Inside the coil spring of a robot's wheel suspension, a rod hangs from a 3 mm steel plate and limits how far the swinging arm can drop. Measured down from the plate's underside, the arm's 8 mm tab has its lower face at 69 mm when the robot stands level and may fall another 24 mm before it lands, tilted by 4.9°, on a rubber ring 7 mm thick and 26 mm across; the rod passes through a slot 16 mm wide and 22 mm long in that tab. From the rod's axis the slot reaches 9 mm toward the arm's pivot and 13 mm away from it; the swing shifts the tab about 4 mm toward the pivot as it rises and 1 mm away as it drops. A rubber buffer at the top and the ring at the bottom both have 11.6 mm bores and should grip the rod, while the plate above and a 26 mm washer below the ring each have a 6.6 mm hole. When the robot is lifted, the arm hangs on the rod with about 190 N; 400 rods a year, in splashes from wet floors.

The length follows from the drop: 69 + 24 + 7 = 100 mm from plate to washer, and I make it 101 mm, because the tilted tab meets the ring's edge first, on either side of the slot's end. That is about 12 mm beyond the rod's axis, where the tab lies 12 × tan 4.9° = 1.0 mm lower than at the axis.

A diameter of 12 mm grips the 11.6 mm rubber bores and leaves 2 mm on each side in the tab's slot. Along the slot it leaves 3 mm toward the pivot and 7 mm away from it, of which the swing takes about 1 mm and 4 mm, so the arm can swing without rubbing.

Both ends carry an M6 thread, 16 mm deep in a core hole of 19 mm. An M6 × 16 screw through the 3 mm plate, or through a 3 mm washer, reaches 13 mm in and clamps before it bottoms. The core of an M6 screw has about 18 mm², so 190 N gives roughly 11 N/mm².

The rod is turned from stainless 303 bar, which cuts freely and needs no plating against splashes. Plating would also have to be kept out of the threads. A 0.5 mm chamfer at each end starts the rubber parts.

CAD program (FreeCAD, mm):

```python
"""Spring guide. Its lower end, at the washer, is at z = 0; the plate's underside is at z = 101."""

import FreeCAD as App
import Part
from FreeCAD import Vector

GUIDE_D = 12
GUIDE_L = 101
GUIDE_THREAD = 16


def tapped(shape, point, direction, d, depth):
    """Blind threads with their deeper core holes."""
    thread = Part.makeCylinder(d / 2, depth, point, direction)
    core = Part.makeCylinder({5: 4.2, 6: 5, 8: 6.8}[d] / 2, depth + 3, point, direction)
    return shape.cut(thread).cut(core)


guide = Part.makeCylinder(GUIDE_D / 2, GUIDE_L)
guide = guide.makeChamfer(0.5, [e for e in guide.Edges if isinstance(e.Curve, Part.Circle)])
guide = tapped(guide, Vector(0, 0, 0), Vector(0, 0, 1), 6, GUIDE_THREAD)
guide = tapped(guide, Vector(0, 0, GUIDE_L), Vector(0, 0, -1), 6, GUIDE_THREAD)

result = guide
Part.show(result)
```
